We need the left arm of a pair of sport sunglasses: it reaches from the hinge to behind the ear and acts as the spring that holds them on. Datum: the upright hinge axis at mid-height of the frame's tongue.

- Tongue: 4 mm high, reaching 3.1 mm behind the axis, from 2.15 mm inboard to 2.3 mm outboard.
- Frame stop: a land 2.4 mm ahead, 1.25 to 2.15 mm outboard, from 4.6 mm below to 6.6 mm above. The rest of the frame's face is 2.9 mm ahead.
- Hinge screw: thread-forming, 1.6 x 9 mm with 5.5 mm plain shank, head 2.5 x 0.9 mm. It must not show from above.
- Rubber grip: moulded on from 93.5 mm behind the axis, 2.5 to 3 mm thick overall. It meets the head 23 mm inboard, 108 mm behind and 35 mm below.

The arm folds 90 degrees inward and holds any angle by friction. Worst load is 2 N outward at the grip. Sweat, -20 to 55 °C; 50,000 a year.

The arm has to flex for years in sweat without changing size, so it is injection moulded in copolyester. The tool opens sideways, which forms the fork slot directly; a stepped pin on a slide forms the screw hole.

The slot is 4.2 mm high, leaving 0.2 mm for the screw to close on the tongue and set the friction. The screw enters from below, its head sunk in the lower ear, and bites 2.9 mm into the upper one. Both ears butt on the frame's land when open. Their inner front corner is cut to a 2.65 mm radius about the axis so that the arm can fold.

Apart from a step on its inner face near mid-length, the arm thins from 4.3 mm at the hinge to 2.3 mm, then thickens to 3 mm. Under the grip it becomes a tang about 1.7 mm thick, with three 1.6 mm holes that key the rubber. With 19 mm of lever the tang sees 2 x 19 / (5.2 x 1.7²/6) = 15 MPa, and its root has a 0.8 mm radius.

CAD program (CadQuery, mm):

```python
"""Left temple.

x points outboard, y to the rear and z up. The brief's datum, the hinge axis at
mid-height of the tongue, is at (*PIVOT, TONGUE_Z) = (67.85, 38.5, 44), not at the origin.
"""

import cadquery as cq

REACH = 100  # length of a cut that goes right through
BROW_EDGE = 0.4
BLOCK_TOP = 51
BLOCK_BOTTOM = 39
HINGE_OUT = 70
KNUCKLE_R = 2.15
JOINT_Y = 36.1
PIVOT = (HINGE_OUT - KNUCKLE_R, JOINT_Y + 2.4)
JOINT_EDGE = 0.3
EAR_R = 2.65  # swept by the temple's inner corner, which is cut back to it so that it can fold
TONGUE_Z = 44
TONGUE_H = 4
HINGE_SEAT = 40
FORK_PLAY, FORK_END, FORK_R = 0.2, 3.5, 0.8  # the ears are long enough for the screw to close this play
HINGE_SCREW = (1.6, 0.35, 9, 2.5, 0.9, 0.4)
PILOT, SCREW_PLAY, TIP_ROOM = 0.85, 0.1, 0.7  # pilot holes are 0.85 x the thread
TEMPLE_FRONT = [(PIVOT[0], JOINT_Y, 2 * KNUCKLE_R, BLOCK_TOP, BLOCK_BOTTOM), (68.2, 41, 4.1, 50.7, 38.9), (69, 47, 3.6, 49.3, 38.1), (69.6, 53, 3.4, 47.7, 36.9),
                (70.1, 61, 3.3, 45.6, 35.1), (70.5, 70, 3.1, 43.2, 33.1), (70.6, 78, 3, 41, 31.4), (70.5, 83.5, 2.9, 39.5, 30.2), (70, 87.5, 3.6, 38.4, 29.4)]
TEMPLE_REAR = [TEMPLE_FRONT[-1], (69.3, 95, 3.2, 35.7, 27.9), (68.4, 103, 2.6, 33.4, 26.2), (66.8, 110, 2.3, 31.4, 24.6), (64.5, 117, 2.3, 29.5, 23),
               (61.6, 124, 2.6, 27.6, 21), (57.7, 132, 3, 25.5, 18.8)]
ARM_EDGE, CROWN = 0.55, 0.06
GRIP_NECK = [TEMPLE_REAR[-1], (54.6, 135.9, 2.5, 23.6, 15.1, 22, 3, 0.6), (51, 140, 2.5, 23.4, 10.8, 45, 4, 0.6)]
GRIP_PADDLE = [GRIP_NECK[-1], (47.8, 143.1, 2.7, 19, 5.4, 45, 4, 0.7), (45, 146, 2.8, 15, 1, 45, 4, 0.8), (43.4, 147.9, 2.8, 12.4, 0, 45, 4, 0.9), (42.2, 149.4, 2.6, 10.4, 0.6, 45, 4, 0.9)]
TANG = [(58.5, 132, 3, 24.8, 19.6, 0, 0), (55.5, 135.9, 3.1, 22.7, 16.7, 0, 3), (52.1, 140, 3.4, 20.3, 12.8, 0, 4),
        (49.2, 143.1, 3.6, 16.6, 9, 0, 5), (46.4, 146, 3.6, 12.4, 5.2, 0, 5), (44.8, 147.9, 3.6, 9.4, 3.8, 0, 5)]
TANG_ROOT = 0.8
ANCHOR_D = 1.6


def arm_section(x, y, thick, top, bottom, turn=0, lean=0, edge=ARM_EDGE):
    """A section of a temple or grip, crowned above and below for draft."""
    w, h = thick / 2, (top - bottom) / 2
    side = h - CROWN * w
    outline = (
        cq.Workplane("XY")
        .moveTo(-w, -side)
        .threePointArc((0, -h), (w, -side))
        .lineTo(w, side)
        .threePointArc((0, h), (-w, side))
        .close()
        .val()
    )
    place = (
        cq.Location((x, y, bottom + h))
        * cq.Location((0, 0, 0), (0, 0, 1), turn)
        * cq.Location((0, 0, 0), (0, 1, 0), lean)
        * cq.Location(cq.Plane.named("XZ"))
    )
    return outline.fillet2D(edge, outline.Vertices()).moved(place)


def loft(rows):
    """A smooth solid through the sections in rows."""
    return cq.Workplane(obj=cq.Solid.makeLoft([arm_section(*row) for row in rows]))


def screw_hole(screw, free, depth):
    """Room for a screw whose head bears on z = 0, with so much of its shank free."""
    thread, _, _, head, *_ = screw
    return (
        cq.Workplane("XY").circle((head + SCREW_PLAY) / 2).extrude(REACH / 10)
        .union(cq.Workplane("XY").circle((thread + SCREW_PLAY) / 2).extrude(-free))
        .union(cq.Workplane("XY").circle(PILOT * thread / 2).extrude(-depth))
    )


def hinge_hole():
    hole = screw_hole(HINGE_SCREW, TONGUE_Z - HINGE_SEAT, HINGE_SCREW[2] + TIP_ROOM)
    return hole.rotate((0, 0, 0), (1, 0, 0), 180).translate((*PIVOT, HINGE_SEAT))


def tang():
    """The tang, drawn on through the grip's outer face."""
    x, y, _, top, bottom = TEMPLE_REAR[-1]
    # the step, against which its root is rounded
    step = cq.Workplane("XY").box(REACH / 5, 1, REACH / 5).translate((x, y - 0.5, (top + bottom) / 2))
    root = cq.selectors.BoxSelector((x - 5, y - 0.1, bottom - 1), (x + 5, y + 0.1, top + 1))
    # holes that key the grip
    anchors = (
        cq.Workplane("YZ")
        .pushPoints([(row[1], (row[3] + row[4]) / 2) for row in TANG[2:-1]])
        .circle(ANCHOR_D / 2)
        .extrude(REACH)
    )
    return loft(TANG).union(step).edges(root).fillet(TANG_ROOT).cut(anchors)


def make_left_temple():
    temple = loft(TEMPLE_FRONT).union(loft(TEMPLE_REAR)).union(ear_end().intersect(tang()))
    fork = (
        cq.Workplane("YZ")
        .center(PIVOT[1] + FORK_END - REACH / 2, TONGUE_Z)
        .rect(REACH, TONGUE_H + FORK_PLAY)
        .extrude(REACH)
        .edges("|X")
        .fillet(FORK_R)
    )
    # bevel at the joint
    bevel = cq.Workplane("YZ").center(JOINT_Y, BLOCK_TOP).polygon(4, 2 * JOINT_EDGE).extrude(REACH)
    # its inner corner clears the frame as it folds
    corner = (
        cq.Workplane("XY")
        .center(PIVOT[0] - KNUCKLE_R, PIVOT[1] - KNUCKLE_R)
        .rect(2 * KNUCKLE_R, 2 * KNUCKLE_R)
        .extrude(REACH)
        .cut(cq.Workplane("XY").center(*PIVOT).circle(EAR_R).extrude(REACH))
    )
    return temple.cut(fork).cut(bevel).cut(corner).cut(hinge_hole())


def ear_end():
    """The smooth outside of grip and tang together."""
    end = loft(GRIP_NECK).union(loft(GRIP_PADDLE))
    return end.faces("%PLANE").faces(">Y").edges().fillet(BROW_EDGE)


result = make_left_temple()
```
